The touchscreen of a tissue processor stands on a short steel post, and both the post and the screen's bracket need a base that can be unscrewed. One plate design is to serve both places, two per machine and 800 a year: from its centre (x right, y back) it meets M4 nuts at (±70, ±24) below, and above it either a 120 × 70 mm box post or two bracket gussets with outer faces at x ±58, from y -9 to 32. The screen's cable comes up through a 20 mm hole at (41, -2), where a rubber grommet's lip, 25 mm across and 2.2 mm high, lies on the sheet under the lower plate, and a user may push the screen back with 30 N, up to 256 mm above the lower plate's underside.

Both joints share one screw pattern, so a single flat plate can do both jobs. It is laser-cut from 3.04 mm DC01 steel and welded to the post or to the bracket.

At 158 mm it reaches 19 mm past the post on each side. The screws then stand 10 mm outside the post, and their 7.6 mm heads clear it by 6 mm. At 74 mm deep it leaves a 2 mm ledge in front of and behind the post for the weld.

A push on the screen tips the plate about its rear edge, 61 mm behind the front screws. These two share 30 × 256 / 61 = 126 N, which is little for M4.

A 28 × 50 mm slot uncovers the whole cable hole and the grommet's lip around it. The lip reaches x 53.5, so a slot that ended at x 53 would leave the lower plate pinching it by 0.5 mm. This one runs from x 26.5 to 54.5: it clears the lip by 1 mm and still stops short of the gussets' inner faces at x 56.1, so they stand on solid plate.

The model, in CadQuery:

```python
"""Post foot."""

import cadquery as cq

HEAVY_T = 3.04
CABLE_WAY = (182, 595)
POST = (141, 597)
POST_SIZE = (120, 70)
POST_FEET = [(x, y) for x in (-70, 70) for y in (-24, 24)]

screw_hole = 4.5

# Clears the lip of the cable's grommet, and stops short of the bracket's gussets
cable_slot = (
    cq.Workplane("XY", origin=(CABLE_WAY[0] - POST[0] - 0.5, 0, 0))
    .box(28, 50, HEAVY_T, centered=(True, True, False))
    .edges("|Z")
    .fillet(10)
)

plate = (
    cq.Workplane("XY")
    .box(158, POST_SIZE[1] + 4, HEAVY_T, centered=(True, True, False))
    .edges("|Z")
    .fillet(3)
    .faces(">Z")
    .workplane(origin=(0, 0, 0))
    .pushPoints(POST_FEET)
    .hole(screw_hole)
    .cut(cable_slot)
)

result = plate
```
